Stiffen the upright plate of a tractor's track frame. The plate is S355, 19 thick, and hangs from a hub on the axle. Two stiffeners go on its outer face, one each side, on four frames: 1,200 a year.

Take the axle's centre and the plate's outer face as datum. The plate's half width is 118 at axle height and 105 at 360 below. The hub is 177 across. A box arm 152 wide leaves the plate 335 below the axle. Weakening it all, a slot 109 long lies 230 below the axle.

The ground bends the plate sideways: 4.6 kNm at the slot, 5.4 kNm at 100 below the axle. Wheels turn nearby, 132 to each side of the middle and from 416 below. The sprocket's inner face is 88 out.

At the slot only 111 mm of plate is left. Alone it has 6,700 mm³, and 4.6 kNm would make 690 MPa, far past yield. The material has to stand away from the plate, so the rib is a fin on edge.

Between hub and plate edge there are about 16 mm, so I take 12.7 plate. It stands 56 mm out, well short of the sprocket. With a pair, the slot's section falls to about 143 MPa.

It runs straight from 365 below the axle, past the arm and the slot, to 130 below. From there it tapers to 14 mm at 20 above the axle, because the hub takes over the load. At 100 below, where the fin is still 48 deep, 5.4 kNm gives about 190 MPa. A 40 mm radius eases the start of the taper.

S355 matches the frame for welding. The piece is flat, so one laser cut finishes it, and the same piece fits both sides.

The model, in FreeCAD:

```python
"""Track rib."""

import math
import FreeCAD as App
import Part
from FreeCAD import Vector

T13 = 12.7


def rounded(*corners):
    """A face through corners (x, y) or (x, y, radius)."""
    points, ends = [Vector(c[0], c[1], 0) for c in corners], []
    for k, corner in enumerate(corners):
        here, r = points[k], corner[2] if len(corner) > 2 else 0
        a = (points[k - 1] - here).normalize()
        b = (points[(k + 1) % len(points)] - here).normalize()
        half = a.getAngle(b) / 2
        back = r / math.tan(half)
        middle = here + (a + b).normalize() * (r / math.sin(half) - r) if r else None
        ends.append((here + a * back, middle, here + b * back))
    edges = []
    for a, b in zip(ends, ends[1:] + ends[:1]):
        if a[1] is not None:
            edges.append(Part.Arc(*a).toShape())
        edges.append(Part.LineSegment(a[2], b[0]).toShape())
    return Part.Face(Part.Wire(edges))


outline = rounded((0, -365), (56, -365, 8), (56, -130, 40), (14, 20, 5), (0, 20))
result = outline.extrude(Vector(0, 0, T13))
Part.show(result)
```
